Two of these stand face to face in a controller and form an air tunnel between them. Power devices sit on the outer faces.
- Datum: tunnel middle x 0, mid-length y 0, floor z 0.
- Heat: up to 29 W from the converter's devices on one sink and 14 W from the inverter's on the other. The tunnel carries 3 l/s for both; keep the sink within 30 K of that air.
- Device face at x 21. M3 device screws at z 29, y ±22, ±44, ±66, ±88, with 6 mm of screw beyond the face; board angles at z 29, y 0 and ±113.
- Floor screws M3 from below at (18,±70).
- A brake resistor lies across both tops at z 50: M3 at (18,±85). While the pump is braked it gives off up to 164 W (22 ohm on 60 V), shared by the two sinks. A temperature sensor: M3 at (18,100) on one sink and (18,-100) on the other.
- Length at most 245.
- One piece must serve both sides; 3,000 a year.

With a constant section and 3,000 pieces a year, this is an extrusion in 6063-T6, sawn to 240 mm, then drilled and tapped.

The base is 6 mm thick, which gives the device screws thread two diameters deep, right through. Seven fins, 2 mm thick and 14 mm long, stand 6 mm apart, open enough for a simple die. They stop 1 mm short of the tunnel's middle, so the two sinks never touch.

The six gaps and the fin tips give 0.052 m². At about 20 W/m²K, 29 W raises the sink 29 / (0.052 x 20) = 28 K above the air, to be confirmed by test.

At full power, a long braking breaks the 30 K limit. The resistor then puts 82 W into each sink; with the inverter's 14 W, that sink settles at 96 / (0.052 x 20) = 92 K, 62 K too much. So the designer of the controller's program is asked to hold the resistor to a mean of 30 W by slowing the pump more gently; only switching the resistor off for part of the time would let the bus voltage climb. That is 15 W a sink, or 29 W with the inverter's share, and 28 K again; the converter idles meanwhile, as the pump feeds the bus. The price is a stop that takes up to 5.5 times as long as at full power.

The device row at z 29 falls midway between two fins, so drill and tap run out into open air. The holes in the top and bottom edges have 7 mm of thread in a 10 mm drilling. All holes are symmetrical about mid-length, so the same piece, turned round, makes the other wall.

The part in CadQuery (millimetres):

```python
"""Heat sink."""

import cadquery as cq

BRAKE_PITCH = 170
SINK_L, SINK_H, SINK_ROOT, SINK_FACE, FIN, FIN_TIP, FINS = 240, 50, 15, 21, 2, 1, 7  # from the fin tunnel's middle
SINK_MID = (SINK_ROOT + SINK_FACE) / 2
PROBE_Y = 100
SINK_FEET, SINK_TAP, SINK_DRILL = [(SINK_MID, y) for y in (-70, 70)], 7, 10
SINK_HEADS = [(SINK_MID, s * y) for y in (BRAKE_PITCH / 2, PROBE_Y) for s in (-1, 1)]
DEVICE_Y, DEVICE_Z = [88 - 22 * i for i in range(9)], 29
ANGLE_Y = (-113, 0, 113)
SINK_HOLES = sorted({*DEVICE_Y, *ANGLE_Y})

fins = (
    cq.Workplane("XZ", origin=((FIN_TIP + SINK_ROOT) / 2, 0, SINK_H / 2))
    .rarray(1, (SINK_H - FIN) / (FINS - 1), 1, FINS)
    .rect(SINK_ROOT - FIN_TIP, FIN)
    .extrude(SINK_L / 2, both=True)
)
sink = (
    cq.Workplane("XY", origin=(SINK_MID, 0, SINK_H / 2))
    .box(SINK_FACE - SINK_ROOT, SINK_L, SINK_H)
    .union(fins)
)
# the lengthwise edges at the fins' tips and roots
sink = sink.edges(cq.selectors.BoxSelector((0, -1, -1), (SINK_ROOT + 1, 1, SINK_H + 1))).fillet(0.8)

sink = sink.cut(
    cq.Workplane("YZ", origin=(SINK_ROOT, 0, 0))
    .pushPoints([(y, DEVICE_Z) for y in SINK_HOLES])
    .circle(3 / 2)
    .extrude(SINK_FACE - SINK_ROOT)
)
for d, depth in ((3, SINK_TAP), (2.5, SINK_DRILL)):
    feet = cq.Workplane("XY").pushPoints(SINK_FEET).circle(d / 2).extrude(depth)
    heads = cq.Workplane("XY", origin=(0, 0, SINK_H)).pushPoints(SINK_HEADS).circle(d / 2).extrude(-depth)
    sink = sink.cut(feet).cut(heads)

result = sink
```
